Inside the Ø131 bore of a PVC underwater hull, an M6 button-head bolt with a Ø10.5 head passes outward through a Ø6.6 hole into each of the handle's two posts, and this part spreads the head's force over the curved wall. Each bolt is tightened to about 2 kN, which covers the 600 N that hauling on the tether can put on one post; the place is dry, an electronics tray later slides past below, and 80 pieces are needed a year.

On its own, the bolt head would press on 52 mm² of PVC with 38 MPa, and the plastic would creep until the joint went slack. A saddle of 24 × 20 mm brings that down to 2,000 / 446 = 4.5 MPa.

I mill it from 6061 aluminium bar. One side is curved to the bore's 65.5 mm radius, so it bears all over; the other is flat, so the head sits square. It is 4 mm thick in the middle and 3.2 mm at the long edges, which keeps the bolt head close to the wall and out of the tray's way. The hole is Ø6.6, like the hull's.

The part in CadQuery (millimetres):

```python
"""Handle washer."""

import cadquery as cq

HULL_R = 80
HULL_BORE_R = 65.5
SADDLE_WASHER_L, SADDLE_WASHER_W, SADDLE_WASHER_Z = 24, 20, 61.5  # a flat seat in the bore
HANDLE_BOLT_HOLE = 6.6

bore = cq.Workplane("YZ").circle(HULL_BORE_R).extrude(SADDLE_WASHER_L, both=True)

washer = (
    cq.Workplane("XY", origin=(0, 0, SADDLE_WASHER_Z))
    .rect(SADDLE_WASHER_L, SADDLE_WASHER_W)
    .extrude(HULL_R - SADDLE_WASHER_Z)
    .intersect(bore)
    .faces("<Z")
    .workplane(origin=(0, 0, SADDLE_WASHER_Z))
    .hole(HANDLE_BOLT_HOLE)
)

result = washer
```
